A flat 1U rack unit switches 230 V mains. Its open steel tray needs a lid that keeps fingers out and can be removed for fuse changes.

Datum: middle of the lid's front edge; x to the right, y to the rear, in mm.

- Close a tray measuring 431.8 (x) by 228.2 (y). Rack ears and front mouldings stand against it, so nothing may overhang.
- The lid rests on 15 mm wide flanges along both sides, at the front from x = −150 to 30, and at the rear from x = −150 to 150.
- The flanges have M3 threads at (±206.9, 13), (±206.9, 104), (±206.9, 219.2), (−26, 9) and (26, 219.2).
- Height above the flanges: at most 1.6 mm, including coating and two stacked 0.1 mm labels. Another unit may slide in above.
- A module slides under the front edge from x = 57 to 195, with about 0.2 mm clearance.
- Touchable metal needs an earth path of at most 0.1 Ω.
- Indoors, 0 to 40 °C; 4,000 a year.

The height limit decides this part. Two labels take 0.2 mm of the 1.6 mm, so 1.4 mm is left for sheet and coating. I use 1.2 mm galvanised steel, punched flat on a turret. Between the front flange and the right one, the front edge spans about 171 mm without a flange. Steel is about three times as stiff there as aluminium of the same thickness. Its sag over the module is still to be tested.

The front edge has no stiffening fold, because over the bay it would hit the module.

The eight screws must lie flush. A full M3 cone, from 5.4 down to 3 mm, would be 1.2 mm deep and use up the whole sheet. The countersinks therefore stop at a 3.7 mm hole: (5.4 − 3.7) ÷ 2 = 0.85 mm deep, with 0.35 mm of straight edge below. They take screws with undercut heads.

Only the top is powder coated. The underside and countersinks stay bare metal. The tray is painted too, so the tops of its flanges and their threads must be masked; only then do the screws clamp metal to metal for the earth path.

The part in OpenSCAD (millimetres):

```openscad
// Cover. y = 0 lies 8 mm ahead of the lid's front edge, so y here is the brief's y plus 8; the underside is at z = 0.

$fn = 96;

W = 431.8;
D = 236.2;
T = 1.2;
FRONT = 8;  // depth of the front mouldings; the steel begins behind them
LIP_HOLE = 9;
SIDE_SCREWS_Y = [21, 112, D - LIP_HOLE];
FRONT_SCREW = [-26, FRONT + LIP_HOLE];
REAR_SCREW = [26, D - LIP_HOLE];
COVER_SCREWS = [
    for (s = [-1, 1], y = SIDE_SCREWS_Y) [s * (W / 2 - LIP_HOLE), y],
    FRONT_SCREW,
    REAR_SCREW
];
SINK_D = 5.4;  // for M3 screws with undercut heads
SINK_HOLE = 3.7;
eps = 0.01;

// Through hole with a 90 degree countersink, its mouth at z = 0
module countersunk_hole() {
    rotate_extrude()
        polygon([
            [0, -T - eps],
            [SINK_HOLE / 2, -T - eps],
            [SINK_HOLE / 2, -(SINK_D - SINK_HOLE) / 2],
            [SINK_D / 2 + eps, eps],
            [0, eps]
        ]);
}

difference() {
    translate([-W / 2, FRONT, 0])
        cube([W, D - FRONT, T]);
    for (p = COVER_SCREWS)
        translate([p[0], p[1], T])
            countersunk_hole();
}
```
